Six hundred a year are needed of the pressure housing round one bellows of a chemical pump. It holds dry air at up to 7 bar when cold, cycling, with acid fumes outside, and must be light. The acid in the bellows is at 5 to 100 °C. The datum is the side face of the PTFE pump body, which has an M85 x 2 thread. Inside, 17.56 mm below that face, the housing presses on the bellows' flange, 82.5 mm across, and closes the air there even as the flange settles. The moving folds are 73 mm across, and the bellows head must stop 39.2 mm outside the face. At 53 mm outside it, two elbows screw in: 1/8 NPT on the axis for the pilot line, and 1/4 NPT for drive air, 36 mm straight below the axis once the housing is tight. A pilot rod with a 5.5 mm long M8 x 1 shank stands inside on the axis. The pull on the thread is 3.3 kN.

Only air and fumes reach this part, so PP does, at less than half the weight of PTFE. It is turned from bar: 110 mm outside, with a 75 mm bore that clears the folds by 1 mm.

The shoulder seats hard on the body's face. That fixes how far the rim squeezes the flange, whoever tightens it, and it fixes the final angle. I therefore screw each chamber into its own body with a strap wrench, mark it, and only then drill the drive port and, 30° to either side of it and on round, the spanner holes. Drilled earlier, they would run into the port at about half of all angles. A groove in the rim, 78 mm wide and 1.15 mm deep, holds a 1.5 mm O-ring that follows the flange as it settles.

The floor is 13.8 mm thick, because the central pilot port and the rod's thread share its depth: 8.5 mm for the port and its tap, 5.3 mm for the M8. As a clamped plate it sees about 0.75 x 0.7 x (37.5/13.8)² = 4 MPa before the holes are counted. That is for a cold pump: near 100 °C PP keeps only about a quarter of its strength, so the pump's instructions must hold the air to about 7/4 = 1.7 bar there. Six spanner holes on a 76 mm circle take the tightening torque.

The model, in OpenSCAD:

```openscad
// Air chamber. Its rim is at z = 0, 17.56 inside the pump body's face, and z points out of the body; -y is down.
// SIDE, STEP_Y, CHAMBER_END, FLANGE_Y, HEAD_Y, RIM_Y and FLOOR_Y are measured from the body's mid-plane.

$fn = 180;
eps = 0.01;

// NPT to ASME B1.20.1, at the hand-tight plane, which is the port's face: diameter, pitch, tap drill.
// The drills are up to 0.4 over the standard's, which blunts the crests but leaves the flanks.
NPT_1_8 = [10.24, 0.941, 8.75];
NPT_1_4 = [13.61, 1.411, 11.5];
CHAMBER_THREAD = [85, 2];
ROD_THREAD = [8, 1];
SIDE = 41;
STEP_Y = 21;
FLANGE_H = 2.5;
FLANGE_NIP = 0.03;
FOLDS = 12;
FOLD_WALL = 0.8;
FOLD_GAP = 0.9;
HEAD_H = 8;
STROKE = 14;
FOLD_PITCH = 2 * (FOLD_WALL + FOLD_GAP);
HEAD_Z = FLANGE_H + FOLDS * FOLD_PITCH + FOLD_GAP;
BELLOWS_L = HEAD_Z + HEAD_H;
FLANGE_Y = STEP_Y - FLANGE_NIP;
HEAD_Y = FLANGE_Y + BELLOWS_L;
CHAMBER_D = 110;
CHAMBER_END = 94;
CHAMBER_CHAMFER = 3;
SPANNER_D = 6.5;
SPANNER_CIRCLE = 76;
SPANNER_SINK = 7.3;
DRIVE_R = 36;
CHAMBER_BORE = 75;
SPANNER_DEPTH = 8;
DRIVE_TAP = 12.5;
PILOT_TAP = 7;
RIM_GROOVE = [78, 1.15];  // an O-ring on the dry side seals the air and follows the flange as it settles
RIM_Y = FLANGE_Y + FLANGE_H - FLANGE_NIP;
FLOOR_Y = HEAD_Y + STROKE / 2;
CHAMBER_L = CHAMBER_END - RIM_Y;
CHAMBER_DEPTH = FLOOR_Y - RIM_Y;
SPIGOT_L = SIDE - RIM_Y;

// The room under a tap's tip.
function lead(thread) = round(16 * thread[1]) / 10;

// The diameter of an outside thread's relief.
function root(thread) = thread[0] - 1.5 * thread[1];

// Corners of an outside thread, from its chamfered tip up to the relief at its shoulder.
function male(thread, tip, shoulder) =
    let (d = thread[0], r = root(thread), relief = shoulder - max(2, 1.5 * thread[1]))
    [[r, tip], [d, tip + (d - r) / 2], [d, relief], [r, relief], [r, shoulder]];

// Revolves an outline of [diameter, z] corners about z.
module turned(points) {
    rotate_extrude()
        polygon([for (p = points) [p[0] / 2, p[1]]]);
}

// A hole from its mouth at z = 0 up, with a drill's point or a flat floor.
module hole(d, depth, point = true) {
    tip = d / 2 / tan(59);
    if (point)
        turned([[0, -eps], [d, -eps], [d, depth], [0, depth + tip]]);
    else
        translate([0, 0, -eps])
            cylinder(d = d, h = depth + eps);
}

module tapped(thread, depth) {
    hole(thread[2], depth + lead(thread), point = false);
    hole(thread[0], depth, point = false);
}

module spanner_hole() {
    hole(SPANNER_D, SPANNER_DEPTH);
    // 90 degree countersink
    translate([0, 0, -eps])
        cylinder(d1 = SPANNER_SINK + 2 * eps, d2 = 0, h = SPANNER_SINK / 2 + eps);
}

// Puts a hole's mouth on the chamber's end, facing down into it.
module from_end(x = 0, y = 0) {
    translate([x, y, CHAMBER_L])
        mirror([0, 0, 1])
            children();
}

module chamber() {
    difference() {
        turned(concat(
            [[CHAMBER_BORE, 0]],
            male(CHAMBER_THREAD, 0, SPIGOT_L),
            [
                [CHAMBER_D, SPIGOT_L],
                [CHAMBER_D, CHAMBER_L - CHAMBER_CHAMFER],
                [CHAMBER_D - 2 * CHAMBER_CHAMFER, CHAMBER_L],
                [0, CHAMBER_L],
                [0, CHAMBER_DEPTH],
                [CHAMBER_BORE, CHAMBER_DEPTH]
            ]
        ));
        hole(RIM_GROOVE[0], RIM_GROOVE[1], point = false);
        translate([0, 0, -eps])
            cylinder(d = ROD_THREAD[0], h = CHAMBER_L + 2 * eps);
        from_end()
            tapped(NPT_1_8, PILOT_TAP);
        from_end(y = -DRIVE_R)
            tapped(NPT_1_4, DRIVE_TAP);
        for (a = [0:60:300])
            from_end(SPANNER_CIRCLE / 2 * cos(a), SPANNER_CIRCLE / 2 * sin(a))
                spanner_hole();
    }
}

chamber();
```
